This part joins a pneumatic gripper to a handling robot and stays on the gripper in use. Its datum is the gripper's rear face, with angles from one jaw. That face has a 52 mm centring recess, 2 mm deep to a circlip; M5 threads at radius 31.5 mm at 0, 120 and 240°; M4 screws standing 10 mm proud midway between them; and a 5 mm pin standing 4.8 mm proud at radius 32 mm, 330°. The robot offers either four M5 screws through its flange on a 31.5 mm circle, or three M5 bolts through a wrist plate that reach the gripper's own threads. Both are tightened from above. It carries the gripper and a 2.4 kg part, has up to 30 mm of height, and is needed 1,000 times a year.

Two bolt patterns from above and one from below have to share this block without meeting. It is milled from 6061-T6 plate in two set-ups and left bare, since nothing slides on it.

At 20 mm thick it takes the flange threads blind: drilled 17 mm deep, tapped to 14 mm, with plain 5.5 mm mouths for the first 2.5 mm. From below, M4 threads 12 mm deep take the 10 mm of screw that stands proud. Three 5.5 mm holes go right through over the gripper's M5 threads, so wrist-plate bolts pull straight on the gripper.

A 51.9 mm pilot, 1.7 mm high, centres the plate and stays 0.3 mm off the circlip; a reamed hole for the pin sets its angle. The outline is 83 mm across flats with corners cut back 20 mm. The top has no pilot, so its position on the robot depends on the screws.

CAD program (CadQuery, mm):

```python
"""Adapter plate. +x is square to a long side, and toward jaw 2. The plate stays on the gripper, which is bolted to the robot from above, by the four inner or the three outer holes."""

import math
import cadquery as cq

CLOCK = 240  # direction of jaw 1, from which PIN_ANGLE is counted
JAW_ANGLES = (0, 120, 240)
BOLT_ANGLES = (60, 180, 300)
BOLT_R = 31.5
PIN_R = 32
PIN_ANGLE = 90
PIN_D = 5
PIN_DEPTH = 5.2
PIN_PILOT, PIN_PILOT_DEPTH = 4.8, 5.8  # drilled, then reamed
SEAT_PLAY = 0.1  # of the pilot in the gripper's recess, whose anodising takes 0.025 of it; the plate is bare
LEAD = 0.5  # lead-in chamfers
EDGE, HOLE_EDGE = 0.3, 0.2  # broken edges
DRILL_ANGLE = 140
M5_CLEAR = 5.5
TAP_DRILL = {3: 2.5, 4: 3.3, 5: 4.2, 6: 5.1}
RECESS_D = 52
PLATE_AF, PLATE_CORNER, PLATE_T = 83, 20, 20
PILOT_D, PILOT_L, PLATE_M4, PLATE_M4_DRILL = RECESS_D - SEAT_PLAY, 1.7, 12, 15
FLANGE_R, FLANGE_ANGLES = 15.75, (45, 135, 225, 315)  # 4 x M5 on PCD 31.5, for screws that come down through the robot's tool flange
FLANGE_MOUTH, FLANGE_M5, FLANGE_M5_DRILL = 2.5, 14, 17  # the threads begin under plain mouths


def polar(r, angle):
    return (r * math.cos(math.radians(angle)), r * math.sin(math.radians(angle)))


def facing(tool, r, angles, z, up=1):
    """Copies of a tool on a circle, on a face that looks up or down."""
    if up < 0:
        tool = tool.rotate((0, 0, 0), (1, 0, 0), 180)
    places = cq.Workplane("XY", origin=(0, 0, z)).pushPoints([polar(r, a) for a in angles])
    return places.eachpoint(lambda loc: tool.val().moved(loc), True)


def turned(points):
    """A solid turned about Z from (diameter, z) points."""
    return cq.Workplane("XZ").polyline([(d / 2, z) for d, z in points]).close().revolve(360, (0, 0, 0), (0, 1, 0))


def drill_point(d):
    return d / 2 / math.tan(math.radians(DRILL_ANGLE / 2))


def drilled(d, depth, size=0, size_depth=0):
    """A chamfered hole down from z = 0, tapped or reamed to a larger size over part of its depth."""
    top = size or d
    step = [(size, -size_depth), (d, -size_depth)] if size else []
    return turned([(0, 0), (top + 2 * HOLE_EDGE, 0), (top, -HOLE_EDGE), *step, (d, -depth), (0, -depth - drill_point(d))])


def tapped(size, depth, drill_depth):
    return drilled(TAP_DRILL[size], drill_depth, size, depth)


def pin_hole():
    return drilled(PIN_PILOT, PIN_PILOT_DEPTH, PIN_D, PIN_DEPTH)


plate = (
    cq.Workplane("XY")
    .rect(PLATE_AF, PLATE_AF)
    .extrude(PLATE_T)
    .edges("|Z")
    .chamfer(PLATE_CORNER)
    .faces("|Z")
    .edges()
    .chamfer(EDGE)
)
plate = plate.union(turned([(0, 0), (PILOT_D, 0), (PILOT_D, LEAD - PILOT_L), (PILOT_D - 2 * LEAD, -PILOT_L), (0, -PILOT_L)]))
plate = (
    plate.cut(facing(tapped(5, FLANGE_M5, FLANGE_M5_DRILL), FLANGE_R, FLANGE_ANGLES, PLATE_T))
    .faces(">Z")
    .workplane(origin=(0, 0, PLATE_T))
    .pushPoints([polar(FLANGE_R, a) for a in FLANGE_ANGLES])
    .hole(M5_CLEAR, FLANGE_MOUTH)
)
# a wrist plate on PCD 63 is bolted through these, into the body's M5 threads
plate = plate.cut(facing(drilled(M5_CLEAR, PLATE_T + 1), BOLT_R, JAW_ANGLES, PLATE_T))
# for the plate screws
plate = plate.cut(facing(tapped(4, PLATE_M4, PLATE_M4_DRILL), BOLT_R, BOLT_ANGLES, 0, -1))
plate = plate.cut(facing(pin_hole(), PIN_R, [CLOCK + PIN_ANGLE], 0, -1))

result = plate
```
